When a small air slide comes home, its table leg touches a soft tip that stands ahead of the aluminium body. This part carries the tip. Distances are from the body's front face.
- Body: a reamed hole, 3.0 mm in diameter and 2.5 mm deep, square to the face.
- Tip: a stem 3.2 mm in diameter and 2.3 mm long, with a 3.9 mm barb 1.4 to 1.7 mm behind the base of its dome. The dome's base must stand 3.0 mm ahead of the face, and the stem's end needs a firm floor.
- The tip needs room to bulge, and must not fall out.
- Load: about 20 N along the axis at each return stroke.
- Indoor air; 10,000 a year.

The part is round and small, so it is turned from free-cutting steel bar and nickel plated against rust.

The shank is 3.06 in the 3.0 hole, a press fit, and 1.7 long, so it never bottoms. The 5 mm head then seats on the body's face and sets the 3.0 stand-out. It bears outside the hole's mouth, and 20 N is a light load there.

The pocket is 3.4 across, 0.1 a side more than the stem, which gives the tip room to bulge. It is 2.3 deep, so the stem stands on its floor and its whole length can give. From 1.3 deep to the floor it widens to 4.0, and the barb springs out behind that edge. This leaves a 0.5 mm wall round the groove and 0.7 mm of head under the floor. A chamfer at the mouth leads the barb in.

The part in CadQuery (millimetres):

```python
"""Stop stud."""

import cadquery as cq

MOUTH = 0.2  # chamfer at the mouth of a hole
LEAD_IN = 0.3  # chamfer on what is put into something
STUD_D, STUD_L = 5, 3
STUD_HOLE = 3
STUD_SHANK_D, STUD_SHANK_L = STUD_HOLE + 0.06, 1.7
TIP_D = 3.2
TIP_STEM_L = 2.3  # the tip stands on its pocket's floor, so that its whole length gives
TIP_HOLE = TIP_D + 0.2  # room to bulge
TIP_GROOVE_D, TIP_GROOVE_FROM = 4, 1.3  # in the stud, down to the floor, for the tip's barb

groove = (
    cq.Workplane("XY", origin=(0, 0, TIP_GROOVE_FROM - STUD_L))
    .circle(TIP_GROOVE_D / 2)
    .extrude(TIP_STEM_L - TIP_GROOVE_FROM)
)

stud = (
    cq.Workplane("XY")
    .circle(STUD_D / 2)
    .extrude(-STUD_L)
    .faces(">Z")
    .workplane()
    .circle(STUD_SHANK_D / 2)
    .extrude(STUD_SHANK_L)
    .faces(">Z")
    .edges()
    .chamfer(LEAD_IN)
    .faces("<Z")
    .workplane()
    .hole(TIP_HOLE, TIP_STEM_L)
    .faces("<Z")
    .edges()
    .chamfer(MOUTH)
    .cut(groove)
)

result = stud
```
